- Joins a flat thumb plate to the back of a saxophone's tube.
- The tube is brass, 17.8 mm outside radius here.
- The plate is flat underneath and 18 mm wide. It reaches 14 mm toward the bell and 8 mm toward the mouthpiece from this part's centre.
- The plate's edges must stay clear of the tube, but its underside should be no more than 4 mm off the wall, or the thumb is pushed too far out.
- The right thumb pushes 30 N along the tube, up to 17 mm above the plate's underside.
- Sweat; soldered joints on both faces.
- Quantity: 300 a year.

A flat plate laid on a round tube touches along one line, which is no solder joint. This part turns that line into two full faces.

It is a 12 mm disc parted from C360 brass bar. The top stays flat for the plate. The underside is hollowed to the tube's 17.8 mm radius. At 2.5 mm above the wall it keeps the plate close to the tube, and the plate's edges hang above a surface that has already fallen away by 2.4 mm.

The diameter comes from the thumb's push. At the wall the moment is 30 × 19.5 = 585 N mm. A 12 mm round face has a section modulus of 170 mm³, so the solder sees 3.4 MPa at its edge, which is low even for soft solder.

The part in CadQuery (millimetres):

```python
"""Hook foot."""

from math import radians, sin
import cadquery as cq

TAPER = 1.75
CONE_R = 25.4
HOOK_AT = (250, 200)
HOOK_FOOT_D = 12
HOOK_FOOT_H = 2.5


def radius(s):
    return CONE_R - s * sin(radians(TAPER))


def hollow(piece, r, top=0):
    """Cuts the body's curve, along x, out of the underside of the piece in hand."""
    body = cq.Workplane("YZ", origin=(0, 0, top - r)).circle(r).extrude(r, both=True)
    return piece.cut(body)


foot = (
    cq.Workplane("XY", origin=(0, 0, HOOK_FOOT_H))
    .circle(HOOK_FOOT_D / 2)
    .extrude(-(HOOK_FOOT_H + radius(HOOK_AT[0])))
)

result = hollow(foot, radius(HOOK_AT[0]))
```
